When the dust container of a robot vacuum is pushed home, its air outlet meets the duct to the suction blower. This part seals that joint.

- Duct: plastic wall 1.6 mm thick, with a mouth of 35.4 × 9.4 mm, corner radius 1.7.
- Container: a flat face with an outlet of 34 × 8 mm. Shut, it stands 3.1 mm from the duct's face, square to its own travel.
- The air's way must stay 34 × 8 mm.
- The duct is under suction; leaks cost cleaning power.
- The owner shuts the container with a thumb, so the seal may add only a newton or two.
- It stays on the duct through thousands of strokes, and is fitted by hand without glue.
- Fine dust, some damp.
- One per robot, 100,000 a year.

A foam ring squeezed all round would take more force and slowly lose its height. I use a thin lip that only bends. Soft silicone keeps its spring, and it can be stripped off the tool over its own undercuts.

The lip is flared outward at 45°, 0.6 mm thick and 3 high. On a base of 0.9 it stands 3.9 mm tall in a gap of 3.1, so the container bends it by 0.8 mm. Because it flares outward, the outside air presses it onto the container once the blower runs. The closing force remains to be measured.

The other side buttons into the duct. A neck as long as the wall is thick fills the mouth with 0.1 mm of squeeze on each side. Behind it a bead stands 0.6 mm past the mouth's edge and tapers, so it can be pushed through. A flange reaches 1.7 mm past the mouth and rests on the duct's face. The opening is 34 × 8 and widens only in the lip.

The part in build123d (millimetres):

```python
"""Duct gasket. A soft lip, so that the container latches under a thumb; it buttons into the duct's mouth."""

from build123d import *

THIN = 1.6  # walls of small cases
DRAFT = 0.6
SEAL_LIP, SEAL_PRESS = (3, 0.9, 45), 1  # the lip's height, its thickness along the container's face (0.6 through the lip) and its flare; then its bend in a gap of 2.9, of which 0.8 is left as the draft of both faces widens the gap to 3.1
DUCT_MOUTH = (40, 74, 55, 63)
DUCT_SLEEVE = 0.7
DUCT_PLAN = [(36, -46.6), (78, -46.6), (78, 52), (58, 81), (34, 81), (26, 70), (26, 56), (36, 44)]
BIN_Y = -49.5


def drafted(face, z0, z1, draft=DRAFT):
    """The face at z0, drawn out to z1. It narrows on its way by the draft; a negative draft widens it."""
    solid = Solid.extrude(face.moved(Location((0, 0, z0))), (0, 0, z1 - z0))
    walls = [f for f in solid.faces() if abs(f.normal_at().Z) < 0.5]
    return solid.draft(walls, Plane((0, 0, z0), z_dir=(0, 0, z1 - z0)), draft) if draft else solid


class Pad(BasePartObject):
    """A sketch, extruded with draft from z0 to z1."""

    def __init__(self, sketch, z0, z1, draft=DRAFT, mode=Mode.ADD):
        super().__init__(Part([drafted(face, z0, z1, draft) for face in sketch.faces()]), mode=mode)


class Block(Pad):
    """A drafted block with corner radius r, which has the given outline at z0."""

    def __init__(self, x0, x1, y0, y1, z0, z1, r=0, draft=DRAFT, mode=Mode.ADD):
        super().__init__(region(x0, x1, y0, y1, r), z0, z1, draft, mode)


def rounded(corners, r=0):
    """A polygon whose corners have the radius r."""
    with BuildSketch() as plan:
        turning = sum(a[0] * b[1] - a[1] * b[0] for a, b in zip(corners, [*corners[1:], corners[0]]))
        Polygon(*(corners if turning > 0 else corners[::-1]), align=None)
        if r:
            fillet(plan.vertices(), r)
    return plan.sketch


def region(x0, x1, y0, y1, r=0):
    return rounded([(x0, y0), (x1, y0), (x1, y1), (x0, y1)], r)


def grown(box, by, up=None):
    """A box of x, x, y, y, larger all round."""
    up = by if up is None else up
    return box[0] - by, box[1] + by, box[2] - up, box[3] + up


def seal_lip(opening, r, root):
    """A thin flared lip round an opening, drawn free; it bends under a newton or two, and the suction presses it on."""
    length, thick, flare = SEAL_LIP
    with BuildPart() as lip:
        Block(*grown(opening, thick), root, root + length, r + thick, -flare)
        Block(*opening, root, root + length, r, -flare, Mode.SUBTRACT)
    return lip.part


DUCT_GASKET = (DUCT_MOUTH[1] - DUCT_MOUTH[0], DUCT_MOUTH[3] - DUCT_MOUTH[2], DUCT_PLAN[0][1] - BIN_Y + SEAL_PRESS - SEAL_LIP[0])  # opening, and the thickness of its base

w, h, base = DUCT_GASKET
opening = (-w / 2, w / 2, -h / 2, h / 2)
with BuildPart() as gasket:
    Block(*grown(opening, 2.4), 0, base, 3.4, 0)
    Block(*grown(opening, DUCT_SLEEVE + 0.1), 0, -THIN, 1.1 + DUCT_SLEEVE, 0)
    Block(*grown(opening, DUCT_SLEEVE + 0.6), -THIN, -THIN - 0.8, 1.6 + DUCT_SLEEVE, 30)
    Block(*opening, -THIN - 1, base, 1, 0, Mode.SUBTRACT)
    add(seal_lip(opening, 1, base))

result = gasket.part
```
